This is the front half of a floor robot's rim, which feels furniture. Datum: robot centre on the floor, x forward, z up, in mm.

A flat ring carries it, top at z 22.5. Four 2.9 × 9.5 screws come up through its 2.5 thickness at radius 171, ±12° and ±72°. With the ring it moves back 4 and swings 1.1° about (163, 0). The rear shell, radius 177 at its foot and 176 at z 77, ends on faces through (5, ±156) that slant 41° rearward going outward. Inside, a deck of radius 155.3 tops out at z 79, carrying a disc of radius 151, which is scooped out round the window: about (163.5, 0), to radius 17.2 at z 80 and wider above. A 22 diameter infrared window stands at x 163, foot at z 82.5, with three wires below. Two charging contacts at z 45 and 59 have tabs 12 wide, 6 apart over their outsides. A rubber strip is glued round the outside from z 24.5 to 38, out to radius 180. Hits: 3 kg at 0.26 m/s. We need 50,000 a year.

A hit brings ½ × 3 × 0.26² = 0.1 J, again and again, so I choose tough ABS, injection moulded with a 2.5 mm wall. The outside continues the rear shell's radii.

The inner edge lies at radius 156, 5 mm from the disc, for 4 mm of travel. Its lip ends at z 79.5, so it passes 0.5 mm over the deck. The ends run parallel to the shell's slanted faces, 10 mm ahead in x; a swing closes most of that gap. A tapered rib stiffens each free end.

Four 6 mm bosses, joined to the wall, rise 9.5 mm from the ring and take in 7 mm of each screw, about 4.7 mm of it full thread and the rest its point. Their tops stand free under the rim, so the core can't draw straight down: the mould needs a lifter at each boss, which moves 7 mm inward, and a slide in front for the contacts. The window drops into a 22.1 mm seat with a collar round it and a 4.4 mm hole for the wires. Pushed back 4 mm, a collar with a square foot would reach x 146.46, and the disc's scoop ends at 146.31. That would leave 0.15 mm, less than these mouldings can hold. Only the foot is in the way, as the scoop widens above z 80, so I bevel the foot at 45°, from radius 153 at z 79.5 inward and up. The bevel meets the collar's back at z 82, where the scoop has grown to radius 18.46: that leaves 1.4 mm. The least gap, 0.67 mm, is at the collar's flanks, where the bevel runs out. The wall round the window stays as thick as before, and the bevel faces down, so the core still draws. The contacts' tabs pass through windows of 12.25 × 6.08 mm. Inside corners under the sloping rim are blended over 1.25 mm.

The model, in build123d:

```python
"""Bumper."""

import math
from build123d import *

WALL = 2.5
RIB = 1.6
DRAFT = 0.5
LEAN = math.tan(math.radians(DRAFT))
SHUT = 3.5  # degrees, of edges along which the halves of a mould shut on each other
SHUT_LEAN = math.tan(math.radians(SHUT))
COVE = WALL / 2
GATE_RELIEF = 0.8  # depth of the pockets that clear a gate's vestige
BOSS = 6
PILOT = 2.3
TIGHT = 0.08
LOOSE = 0.25
BODY_R, EDGE_R, EDGE_Z = 177, 176, 77  # foot of the side wall, its upper edge
CREST_R, RIM_R, TOP_Z = 158.5, 156, 86  # the rim's crest, its inner edge, the top
BUMPER_Z = 20
SPLIT_X, SPLIT_SLANT, BUMPER_GAP = 5, 41, 10  # where the rear rim ends, its slant in plan, the gap to the bumper
DECK_Z = 79
DOME_X = 163
DOME_R = 11
COLLAR_R = 12.5
COLLAR_Z = 84
DOME_Z = 82.5
RETURN_FOOT = 0.3  # width at the foot of the ribs in the bumper's ends
STRIP_R = 180
CONTACT_Z = (45, 59)
CONTACT_H = 6
CONTACT_TAB = 12
CARRIER_TOP = BUMPER_Z + WALL
BUMPER_BOSS_R, BUMPER_BOSS_ANGLES, BUMPER_BOSS_TOP = 171, (12, 72), 32
ADD, CUT, KEEP = Mode.ADD, Mode.SUBTRACT, Mode.INTERSECT
ON_BASE = (Align.CENTER, Align.CENTER, Align.MIN)
SIDES = (1, -1)
FAR = 220  # beyond the body


def polar(r, angle):
    return r * math.cos(math.radians(angle)), r * math.sin(math.radians(angle))


def both(spots):
    """Each spot, and its twin on the right side."""
    return [(x, s * y) for s in SIDES for x, y in spots]


BUMPER_SCREWS = both([polar(BUMPER_BOSS_R, a) for a in BUMPER_BOSS_ANGLES])


def rect(x0, x1, y0, y1, r=0):
    with BuildSketch() as outline:
        with Locations(((x0 + x1) / 2, (y0 + y1) / 2)):
            Rectangle(abs(x1 - x0), abs(y1 - y0))
        if r:
            fillet(outline.vertices(), r)
    return outline.sketch


def centred(size, at=(0, 0), grow=0, r=0):
    return rect(at[0] - size[0] / 2 - grow, at[0] + size[0] / 2 + grow, at[1] - size[1] / 2 - grow, at[1] + size[1] / 2 + grow, r)


def rounds(spots, d):
    with BuildSketch() as outline:
        with Locations(*spots):
            Circle(d / 2)
    return outline.sketch


def poly(*points):
    clockwise = sum(a[0] * b[1] - b[0] * a[1] for a, b in zip(points, points[1:] + points[:1])) < 0
    with BuildSketch() as outline:
        Polygon(*(points[::-1] if clockwise else points), align=None)
    return outline.sketch


def coved(points, size, *corners):
    """A polygon with a smooth blend, which reaches size along both sides, in each of the given corners."""
    toward = lambda a, b: Vector(*a) + (Vector(*b) - Vector(*a)).normalized() * size * (a in corners)
    with BuildSketch() as outline:
        with BuildLine():
            for before, at, after in zip(points[-1:] + points, points, points[1:] + points[:1]):
                if at in corners:
                    Bezier(toward(at, before), at, toward(at, after))
                Line(toward(at, after), toward(after, at))
        make_face()
    return outline.sketch


def plate(outline, z0, z1, mode=ADD):
    """A straight extrusion."""
    extrude(outline.moved(Pos(0, 0, z0)), z1 - z0, dir=(0, 0, 1), mode=mode)


def drafted(outline, z0, z1, mode=ADD, draft=DRAFT):
    """An extrusion that has the outline at z0 and narrows toward z1."""
    with BuildPart() as prism:
        extrude([face if face.normal_at().Z > 0 else -face for face in outline.faces()], abs(z1 - z0), taper=draft)
    add((prism.part if z1 > z0 else prism.part.mirror(Plane.XY)).moved(Pos(0, 0, z0)), mode=mode)


def posts(spots, z0, z1, d, mode=ADD):
    """Round bosses or cores with draft, of diameter d at their narrow end z1."""
    radii = (d / 2 + abs(z1 - z0) * LEAN, d / 2)
    with Locations(*[(x, y, min(z0, z1)) for x, y in spots]):
        Cone(*(radii if z1 > z0 else radii[::-1]), abs(z1 - z0), align=ON_BASE, mode=mode)


def pins(spots, z0, z1, d, mode=ADD):
    with Locations(*[(x, y, min(z0, z1)) for x, y in spots]):
        Cylinder(d / 2, abs(z1 - z0), align=ON_BASE, mode=mode)


def holes(spots, z0, z1, d):
    pins(spots, z0, z1, d, CUT)


def pilots(spots, mouth, end, mode=CUT):
    """Cored holes for thread-forming screws, of PILOT on average."""
    posts(spots, mouth, end, PILOT - abs(end - mouth) * LEAN, mode)


def turned(profile, mode=ADD, at=(0, 0), arc=360):
    """Revolves (radius, z) points about an upright axis; a part turn is centred on +X."""
    section = poly(*profile) if isinstance(profile, list) else profile
    revolve(section.moved(Pos(*at) * Rot(0, 0, -arc / 2 if arc < 360 else 180) * Rot(90, 0, 0)).faces(), Axis((*at, 0), (0, 0, 1)), arc, mode=mode)


def lengthwise(outline, x0, x1, mode=ADD):
    """Extrudes an outline of (y, z) points along X."""
    extrude(outline.moved(Plane.YZ.offset(x0).location), x1 - x0, dir=(1, 0, 0), mode=mode)


def behind(ahead=0):
    """Plan of all that lies behind the slanted ends of the rear rim, moved forward by ahead."""
    x, back = SPLIT_X + ahead, (FAR - RIM_R + 8) * math.tan(math.radians(SPLIT_SLANT))
    x += 8 * math.tan(math.radians(SPLIT_SLANT))
    return poly((x, RIM_R - 8), (x - back, FAR), (-FAR, FAR), (-FAR, -FAR), (x - back, -FAR), (x, 8 - RIM_R))


def rim_z(r):
    return TOP_Z - (r - CREST_R) * (TOP_Z - EDGE_Z) / (EDGE_R - CREST_R)


def rim_outside(foot, lip):
    """Section of the bumper's wall and sloping rim, from the wall's foot to the lip of the inner edge."""
    top = [(EDGE_R, EDGE_Z - 0.6), (EDGE_R - 0.8, rim_z(EDGE_R - 0.8)), (CREST_R, TOP_Z), (RIM_R + 0.6, TOP_Z), (RIM_R, TOP_Z - 0.6)]
    return [(BODY_R, foot), *top, (RIM_R - 0.2, lip)]


def rim_inside(foot, lip, t=WALL):
    drop = t * 1.12
    return [(RIM_R + t - 0.3, lip), (RIM_R + t, rim_z(max(RIM_R + t, CREST_R)) - drop), (EDGE_R - t, rim_z(EDGE_R - t) - drop), (BODY_R - t, foot)]


def bumper_ends(ahead=0, mode=CUT, draft=DRAFT):
    drafted(behind(BUMPER_GAP + ahead), TOP_Z + 1, BUMPER_Z - 1, mode, draft)


def return_edge(z):
    """A point on the inner edge of the ribs that stiffen the bumper's ends."""
    return BODY_R - WALL - RETURN_FOOT - (z - BUMPER_Z) * SHUT_LEAN, z


lip, dome = DECK_Z + 0.5, [(DOME_X, 0)]
with BuildPart() as bumper:
    inside = rim_inside(BUMPER_Z, lip)
    turned(coved(rim_outside(BUMPER_Z, lip) + inside, COVE, *inside[1:3]), arc=200)
    with BuildPart():  # a rib inside each end
        turned([return_edge(BUMPER_Z), (BODY_R - 1, BUMPER_Z), (EDGE_R - 1.5, EDGE_Z - 1), return_edge(EDGE_Z + 1)], arc=200)
        bumper_ends(RIB / math.cos(math.radians(SPLIT_SLANT)), KEEP)
    bumper_ends()
    with BuildPart():  # collar of the dome
        posts(dome, EDGE_Z - 1, COLLAR_Z, 2 * COLLAR_R)
        # The bevel under its back clears the disc's scoop when the bumper is pushed in
        turned([(0, 60), (EDGE_R - 1, 60), (EDGE_R - 1, EDGE_Z - 1.5), (EDGE_R - 9, lip), (RIM_R - 3, lip), (RIM_R - 6, lip + 3), (0, lip + 3)], CUT)
    posts(dome, TOP_Z + 1, DOME_Z, 2 * DOME_R + 0.1, CUT)
    posts(dome, 70, DOME_Z - WALL, 2 * DOME_R - 3, CUT)
    plate(rounds([(DOME_X + DOME_R, 0)], 6) & rounds(dome, 2 * DOME_R + 0.1), DOME_Z - GATE_RELIEF, DOME_Z, CUT)  # under the dome's gate
    holes([(DOME_X - 4.5, 0)], lip, DOME_Z, 4.4)  # for the receiver's lead
    boss = rounds([(BUMPER_BOSS_R, 0)], BOSS) + rect(BUMPER_BOSS_R, BODY_R - WALL + 0.7, -BOSS / 2, BOSS / 2)
    for a in BUMPER_BOSS_ANGLES:
        for s in SIDES:
            drafted(boss.moved(Rot(0, 0, s * a)), BUMPER_BOSS_TOP, CARRIER_TOP)
    pilots(BUMPER_SCREWS, CARRIER_TOP, BUMPER_BOSS_TOP)
    for z in CONTACT_Z:
        lengthwise(centred((CONTACT_TAB + LOOSE, CONTACT_H + TIGHT), (0, z)), EDGE_R - 5, STRIP_R, CUT)

result = bumper.part
```
